Two doors hang back to back on this upright wall, in the upper tier of a sideboard. Heights are from the room floor, depths from the cabinet's front face.

- Room: between deck and top, at 747 and 1308; from a front strip ending at depth 28 to the back sheet at 448.
- Dowels of 8 mm, top and bottom, at depths 82, 240 and 398, entering up to 19 mm.
- Hinge plates with two 3.5 mm screws, 32 apart, at depth 63, entering 14 mm. Left plates are centred at 786 and 1205, right ones at 798 and 1193.
- A door weighs 34 N, its centre 247 mm from the pin.
- Both faces take 5 mm shelf pins, 7.5 mm deep, at depths 125 and 400, heights 975, 1025 and 1075; 56 N a pin.
- 3.5 mm back screws at 921.5 and 1231.5, entering 14 mm.
- 400 N from the top.
- 200 a year.

The hinge screws govern this wall. From each face they enter 14 mm, so two in line would need 28 mm of board. The plates' 12 mm stagger lets their 15 mm pilots pass side by side, with 9.5 mm of wood between them, and an 18 mm board is enough.

The hinges' load is small: the right door gives 34 × 247 / 395 = 21 N out at the top and in at the bottom. Oak-faced plywood holds that, and it does not change height between deck and top.

The shelf pins lie opposite each other. Their 9.5 mm bores meet in the middle and form a through hole, but the pins go in only 7.5 each and stay 3 apart.

The board is 561 high and 420 deep. Its ends are bored 20 deep for the dowels and its rear edge 16 for the back's screws, all in a jig; the faces are drilled on the router.

CAD program (CadQuery, mm):

```python
"""Upper centre wall."""

import cadquery as cq

DEPTH = 480
HEIGHT = 1330
POST_T = 26
TOP_RAIL_H = 75
TOP_RAIL_Z = HEIGHT - TOP_RAIL_H
BOARD, OUTER_T, BACK_T, LIP = 18, 22, 6, 2
BOTTOM_Z = 207
DECK_Z = 729
FRONT, CORE_Y, REAR = POST_T, POST_T + LIP, DEPTH - POST_T
BACK_Y = REAR - BACK_T
CEILING = HEIGHT - OUTER_T
LOWER, UPPER = (BOTTOM_Z + BOARD, DECK_Z), (DECK_Z + BOARD, CEILING)  # floor and roof of each tier
BATTEN_Z = (LOWER[0] + CEILING) / 2
DOWEL_D = 8
EDGE_BORE = 20
DOWEL_YS = (82, 240, 398)
PILOT = {3.5: 2.5}
BACK_SCREW_ZS = [BATTEN_Z + z for z in (-465, -155, 155, 465)]
DOOR = 511
GAP = 4
HINGE_IN, OFFSET_HINGE_IN = 46, 58  # cups from the ends; right of the centre wall further in, so that the plates' screws pass each other
DOOR_Z = TOP_RAIL_Z - GAP - DOOR
PLATE_Y = FRONT + 37
PLATE_SCREWS = 32
PIN_D = 5
PIN_YS = (125, 400)
UPPER_PIN_ZS = (975, 1025, 1075)
SIDES = (-1, 1)


def around(size, middle=0):
    return middle - size / 2, middle + size / 2


def hinge_zs(inset):
    return inset, DOOR - inset


def plate_pilots(inset):
    """Heights of the hinge screws on a wall's face."""
    return [z for h in hinge_zs(inset) for z in around(PLATE_SCREWS, DOOR_Z + h)]


tier = UPPER

wall = cq.Workplane("XY", origin=(0, CORE_Y, tier[0])).box(
    BOARD, BACK_Y - CORE_Y, tier[1] - tier[0], centered=(True, False, False)
)

# dowels in the bottom and top edges
for z, depth in zip(tier, (EDGE_BORE, -EDGE_BORE)):
    dowels = (
        cq.Workplane("XY", origin=(0, 0, z))
        .pushPoints([(0, y) for y in DOWEL_YS])
        .circle(DOWEL_D / 2)
        .extrude(depth)
    )
    wall = wall.cut(dowels)

# back panel screws
back_screws = (
    cq.Workplane("XZ", origin=(0, BACK_Y, 0))
    .pushPoints([(0, z) for z in BACK_SCREW_ZS if tier[0] < z < tier[1]])
    .circle(PILOT[3.5] / 2)
    .extrude(16)
)
wall = wall.cut(back_screws)

# shelf pins, right through the board
shelf_pins = (
    cq.Workplane("YZ")
    .pushPoints([(y, z) for y in PIN_YS for z in UPPER_PIN_ZS])
    .circle(PIN_D / 2)
    .extrude(BOARD, both=True)
)
wall = wall.cut(shelf_pins)

# hinge plate screws on both faces
for s, inset in zip(SIDES, (HINGE_IN, OFFSET_HINGE_IN)):
    plate_screws = (
        cq.Workplane("YZ", origin=(s * BOARD / 2, 0, 0))
        .pushPoints([(PLATE_Y, z) for z in plate_pilots(inset)])
        .circle(PILOT[3.5] / 2)
        .extrude(-s * 15)
    )
    wall = wall.cut(plate_screws)

result = wall
```
